This panel closes the cable end of an indoor steel tap box. It carries the conduit and gives the cover two of its fixing points. We build 1,500 boxes a year, one panel in each.

Take the centre of the panel's outer face as datum. The panel fits between floor and roof, 237.5 mm apart, and runs 228.5 mm from the back sheet to the front rim. All three sheets are 1.5 mm steel and get welded to it.

The cover lies flat on the front rim. Its M5 screws come in from the front, 100 mm above and below the centre and 11 mm inside the outer face. They hold in pressed-in nuts with a 6.4 mm shank.

A 2 1/2 inch conduit enters at the centre through a 76 mm hole. The hole must stay closed until the electrician opens it on site with hand tools. Conduit and cables hang 100 N on the panel.

A shallow pan suits this: 1.5 mm S235, punched on the turret and bent, with a 20 mm flange on all four sides. Three flanges give room for spot welds to back, roof and floor. The fourth faces the cover and has two 6.4 mm holes for the clinch nuts. The flanges stop 3 mm short of each corner, so the bends do not collide and no corner needs welding.

The conduit hole is a knockout. A 76 mm disc is sheared all round except at two ties 4 mm wide, and pushed 1 mm into the box. Half a millimetre of the sheet's thickness still joins it at the ties, so the panel stays closed in transport and the disc can be knocked out on site. The panel is powder coated after welding.

The part in CadQuery (millimetres):

```python
"""Entry end."""

import cadquery as cq

DEPTH = 230
HEIGHT = 242
T = 1.5  # sheet of the box, and its inside bend radius
LAP = 20  # flanges
COVER_SCREW_IN, COVER_SCREW_PITCH = 11, 200
KNOCKOUT_D, KNOCKOUT_H, KNOCKOUT_CUT, KNOCKOUT_TIE = 76, 1, 0.1, 4  # for 2 1/2 inch trade size conduit
END_W, END_H = DEPTH - T, HEIGHT - 3 * T
CLINCH = {5: (6.4, 8.7, 2), 6: (8.7, 11, 4)}  # shank, body, height
UP = (True, True, False)


def bent(across, along, lip):
    """Channel of bent sheet on z = 0, running along y, with inside radius T."""
    outside = cq.Workplane().box(across, along, lip, centered=UP).edges("|Y and <Z").fillet(2 * T)
    inside = (
        cq.Workplane(origin=(0, 0, T))
        .box(across - 2 * T, along, lip - T, centered=UP)
        .edges("|Y and <Z")
        .fillet(T)
    )
    return outside.cut(inside)


def pan(width, height, lip):
    """Sheet on z = 0 with four flanges folded up and notched corners."""
    sides = bent(width, height - 4 * T, lip)
    ends = bent(height, width - 4 * T, lip).rotate((0, 0, 0), (0, 0, 1), 90)
    return sides.union(ends)


def end_panel():
    holes = (  # for the cover's clinch nuts
        cq.Workplane("YZ", origin=(END_W / 2, 0, COVER_SCREW_IN))
        .rarray(COVER_SCREW_PITCH, 1, 2, 1)
        .circle(CLINCH[5][0] / 2)
        .extrude(-T)
    )
    return pan(END_W, END_H, LAP).cut(holes)


# the knockout is sheared through but for two ties
shear = (
    cq.Workplane()
    .circle(KNOCKOUT_D / 2)
    .circle(KNOCKOUT_D / 2 - KNOCKOUT_CUT)
    .extrude(T + KNOCKOUT_H)
    .cut(cq.Workplane().box(2 * KNOCKOUT_D, KNOCKOUT_TIE, T + KNOCKOUT_H, centered=UP))
)

result = (
    end_panel()
    .union(cq.Workplane().circle(KNOCKOUT_D / 2).extrude(T + KNOCKOUT_H))
    .cut(cq.Workplane().circle(KNOCKOUT_D / 2).extrude(KNOCKOUT_H))
    .cut(shear)
)
```
